At one rear corner of a solvent tank two refrigerant tubes leave the cold zone, and the wall round them is still bare. It would gather water from the room's air. I need the piece of insulation that closes this corner, 20 times a year.

Measure inboard from the outer face of the end wall, and down from the top of the rear wall.

- The tubes are 16 mm across, 22 mm inboard, at 146 and 306 mm down. They stick straight out of the rear wall.
- A sensor of 12 mm diameter lies along the top of the upper tube, from 4 mm behind the wall.
- The rear wall's insulation, 19 mm thick, ends 32 mm inboard.
- The end wall's insulation is also 19 mm thick, and its rear edge is open to the air.
- A trough's edge stands out 348 mm down.

The tubes are brazed and the sensor is strapped on before your part is fitted. It can come in from the tank's end. The upper coil runs at -25 °C.

I continue the insulation that is there: closed-cell foam, 19 mm thick, which keeps damp air off the cold steel. It is laser cut and glued on.

The strip is 51 mm wide. 32 mm of that cover the bare wall, and the other 19 mm run past the corner over the open edge of the end wall's insulation. At 340 mm high it ends 8 mm above the trough's edge.

Closed holes could not pass the brazed tubes. So the strip has two notches, open toward the middle of the tank, and is pushed on from the end. They are 19.5 mm deep and leave 1.5 mm round the tubes.

The lower notch is 19 mm high. The upper one is 31 mm, because the 12 mm sensor lies on its tube; without that room the foam would push the sensor off or stand away from the wall. The notches' inner corners are rounded by 8 mm, like the tube.

The strip alone does not seal the corner: round the tubes a gap of 1.5 to 2 mm stays open to the room's air, up to 4 mm beside the sensor, and up to 6.5 mm in the square corners where the notches meet the rear wall's insulation. There the cold steel would gather frost. So once the strip is glued on, kneadable cork insulating tape is pressed into these gaps until they are shut, and covered with self-adhesive closed-cell foam tape, 3 mm thick, slit to pass the tubes and the sensor and lapped 10 mm onto the insulation all round. Both tapes are shaped by hand at the tank, so the model below shows only the strip.

The part in OpenSCAD (millimetres):

```openscad
// Outlet lagging, drawn as seen from the tank's front.
// x runs from the tank's middle toward its end, and y up from the floor:
// the end wall's outer face lies on x = 442, the rear wall's top on y = 1130.
// The face on z = 19 is glued to the rear wall.
// Then the gaps round the tubes and the sensor are shut with cork tape,
// and covered with foam tape; both tapes are left out here.

$fn = 96;

TANK_T = 2;
TANK_L = 800;
END_X = TANK_L / 2 + TANK_T;
TROUGH_W = 40;
COLD_LAG_Z = 790;
DECK_Z = 1130;
UPPER_X = END_X + TROUGH_W;
COLD_LAG = 19;
LAG_PLAY = 3;
COIL_D = 16;
COIL_PITCH = 24;
COIL_TURNS = 4;
COIL_OFF = 20;
VAPOUR_Z = 860;
FREEBOARD_COIL_Z = 1020;
COIL_X = UPPER_X - TANK_T - COIL_OFF;
COIL_RISE = (COIL_TURNS - 1) * COIL_PITCH;
BACK_LAG_X = COIL_X - COIL_D / 2 - 2;
PHIAL_D = 12;

side = 1;
room = PHIAL_D;

edge = UPPER_X + COLD_LAG;
notch = COIL_D + LAG_PLAY;

module rounded_rectangle(length, width, radius) {
    offset(r = radius)
        square([length - 2 * radius, width - 2 * radius], center = true);
}

module freeboard_sheet(width, x = 0) {
    translate([x, (DECK_Z + COLD_LAG_Z) / 2])
        square([width, DECK_Z - COLD_LAG_Z], center = true);
}

linear_extrude(COLD_LAG)
    difference() {
        freeboard_sheet(edge - BACK_LAG_X, side * (edge + BACK_LAG_X) / 2);
        for (p = [[VAPOUR_Z, 0], [FREEBOARD_COIL_Z, room]]) {
            z = p[0];
            more = p[1];
            translate([side * (COIL_X - notch / 2), z + (more - side * COIL_RISE) / 2])
                rounded_rectangle(2 * notch, notch + more, COIL_D / 2);
        }
    }
```
